A groomer's shears need 3,000 of this handle a year, to carry finger force to the plain blade. From the pivot axis, x runs back and y outward; z = 0 is the plane where the blades meet. The blade's end is at x = 23 mm, y = 0.7 to 6.4 mm, z = 0.15 to 2.8 mm. A soft insert with a 21.2 × 18.2 mm oval groove, 5.6 mm wide, to be held 0.1 mm a side tight, is centred 68.5 mm out on a 12 degree line, its long axis at 32 degrees. A finger rest with an M2.5 × 0.35 stud, 2.9 mm long, and a 5 mm O-ring seats on that line at 81.7 mm. A bumper seat with a 2.4 mm pin and a 3.2 mm shoulder points from the ring's centre toward the other handle, its shoulder at y = 2.85 mm. Fingers press with 20 N, or 100 N on a jam, which may bend the handle but not break it. The shop bends it cold to set the closure.

Because the handle must bend and never snap, it is 420 stainless toughened to 30 HRC, investment cast and butt welded to the blade. Casting gives the ring, the slim shank and the rounded edges in one piece. Welding hardens 420 again beside the seam and leaves it brittle, so the weld and the neck must be tempered back to 30 HRC, with the blade kept cool, before the handle is bent.

The ring is 5.6 mm thick, centred on the pivot plane, with a 2.3 mm wall. At the weld only the upper 2.8 mm remains, flush with the blade's outer face and 0.15 mm proud of its inner face, a step to be dressed off with the weld; a round scoop leads from there to the full thickness at x = 30 mm.

The neck, about 3.4 mm square with rounded edges, is the weakest section. A jam gives 100 N × 41 mm / 5.5 mm³ ≈ 750 MPa, about yield, so it bends there; cutting gives 150 MPa.

A flat boss 4.4 mm across seats the finger rest and deepens the tapped hole to 2.9 mm. A 3.4 mm spot face gives the bumper seat's shoulder a flat on the curved ring.

The part in CadQuery (millimetres):

```python
"""Plain handle."""

from math import atan2, cos, degrees, hypot, pi, radians, sin
import cadquery as cq

PLATE = 3
FACE_STOCK = 0.2
BLADE_T = PLATE - FACE_STOCK
BLANK_END = 99
BACK = [(-15.5, 5), (0, 6.3), (30, 7), (65, 6.3), (BLANK_END, 4.5)]  # the blade's back: distance from the pivot toward the tip, distance from the centre line
TANG_W = 6.8
EDGE_R = 1.5
WELD_X = 23  # the butt weld
HEEL = (-BACK[0][0], -BACK[0][1])
NECK_OUT, NECK_IN, NECK_OUT_R, NECK_IN_R = (26, 6.4), (26.5, 3.3), 20, 8
SHANK_OUT, SHANK_IN, FLARE_OUT_R, FLARE_IN_R = (60, 14), (60, 10.4), 9, 12
SCOOP_L = 7
RING_AT, RING_ANGLE, OVAL_ANGLE = 68.5, 12, 32
OVAL_A, OVAL_B, RING_WALL, RING_EDGE_R = 10.5, 9, 2.3, 0.5
STUD_D = 2.5
SEAT_D, SEAT_AT = 4.4, 13.2
SPOT_D, SPOT_DEPTH = 3.4, 0.35  # the ring is spot faced for the seat's shoulder
ORIGIN = (0, 0, 0)
RING = (
    cq.Location(ORIGIN, (0, 0, RING_ANGLE))
    * cq.Location((RING_AT, 0, 0))
    * cq.Location(ORIGIN, (0, 0, OVAL_ANGLE - RING_ANGLE))
)
REST_SEAT = (
    cq.Location(ORIGIN, (0, 0, RING_ANGLE))
    * cq.Location((RING_AT + SEAT_AT, 0, 0))
    * cq.Location(ORIGIN, (0, 90, 0))
)
RING_A, RING_B = OVAL_A + RING_WALL, OVAL_B + RING_WALL
RING_CROWN = hypot(RING_A * sin(radians(OVAL_ANGLE)), RING_B * cos(radians(OVAL_ANGLE)))
BUMPER_SEAT = cq.Location(RING.toTuple()[0], (90, 0, 0)) * cq.Location((0, 0, RING_CROWN - SPOT_DEPTH))
WELD_OUT, WELD_IN = [
    (WELD_X, a[1] + (b[1] - a[1]) * (WELD_X - a[0]) / (b[0] - a[0]))
    for a, b in (((0, TANG_W), NECK_OUT), (HEEL, NECK_IN))
]


def flare(neck, shank, r, side):
    """Arc tangent to the shank's edge and the ring: its end on the shank, middle, end on the ring, and oval angle."""
    centre = cq.Vector(*RING.toTuple()[0])
    major = cq.Vector(cos(radians(OVAL_ANGLE)), sin(radians(OVAL_ANGLE)), 0)
    minor = cq.Vector(-major.y, major.x, 0)
    start = cq.Vector(*neck, 0)
    along = (cq.Vector(*shank, 0) - start).normalized()
    away = cq.Vector(-along.y, along.x, 0) * side
    low, high = 0, pi / 2
    for _ in range(60):
        lean = (low + high) / 2
        normal = away * sin(lean) - along * cos(lean)
        t = atan2(RING_B * normal.dot(minor), RING_A * normal.dot(major))
        touch = centre + major * (RING_A * cos(t)) + minor * (RING_B * sin(t))
        hub = touch + normal * r
        if (hub - start).dot(away) < r:
            low = lean
        else:
            high = lean
    return hub - away * r, hub - (away + normal).normalized() * r, touch, degrees(t)


in_shank, in_mid, in_ring, in_angle = flare(NECK_IN, SHANK_IN, FLARE_IN_R, -1)
out_shank, out_mid, out_ring, out_angle = flare(NECK_OUT, SHANK_OUT, FLARE_OUT_R, 1)

handle = (
    cq.Workplane("XY", origin=(0, 0, -BLADE_T))
    .moveTo(*WELD_OUT)
    .lineTo(*WELD_IN)
    .lineTo(*NECK_IN)
    .lineTo(in_shank.x, in_shank.y)
    .threePointArc((in_mid.x, in_mid.y), (in_ring.x, in_ring.y))
    .ellipseArc(RING_A, RING_B, in_angle, out_angle, rotation_angle=OVAL_ANGLE)
    .threePointArc((out_mid.x, out_mid.y), (out_shank.x, out_shank.y))
    .lineTo(*NECK_OUT)
    .close()
    .extrude(2 * BLADE_T)
)
for point, r in ((NECK_OUT, NECK_OUT_R), (NECK_IN, NECK_IN_R)):
    handle = handle.edges("|Z").edges(cq.selectors.NearestToPointSelector((*point, 0))).fillet(r)
handle = handle.faces("|Z").edges().filter(lambda e: e.Center().x > WELD_X + 0.1).fillet(EDGE_R)

# flat seat for the rest's collar and O-ring
seat = cq.Workplane(cq.Plane(REST_SEAT)).circle(SEAT_D / 2).extrude(-RING_WALL)
eye = cq.Workplane(cq.Plane(RING)).ellipse(OVAL_A, OVAL_B).extrude(PLATE, both=True)
handle = handle.union(seat).cut(eye)
eye_edges = [edge for face in handle.faces("|Z").vals() for wire in face.innerWires() for edge in wire.Edges()]
handle = handle.newObject(eye_edges).fillet(RING_EDGE_R)

# the scoop that clears the other blade's tang
scoop_r = (SCOOP_L**2 + BLADE_T**2) / (2 * BLADE_T)
scoop = cq.Workplane("XZ", origin=(WELD_X, 0, -scoop_r)).circle(scoop_r).extrude(2 * TANG_W, both=True)
handle = handle.cut(scoop)

for stud_seat in (REST_SEAT, BUMPER_SEAT):
    stud_hole = cq.Workplane(cq.Plane(stud_seat)).circle(STUD_D / 2).extrude(2 * RING_WALL, both=True)
    handle = handle.cut(stud_hole)

spot = cq.Workplane(cq.Plane(BUMPER_SEAT)).circle(SPOT_D / 2).extrude(RING_WALL)
result = handle.cut(spot)
```
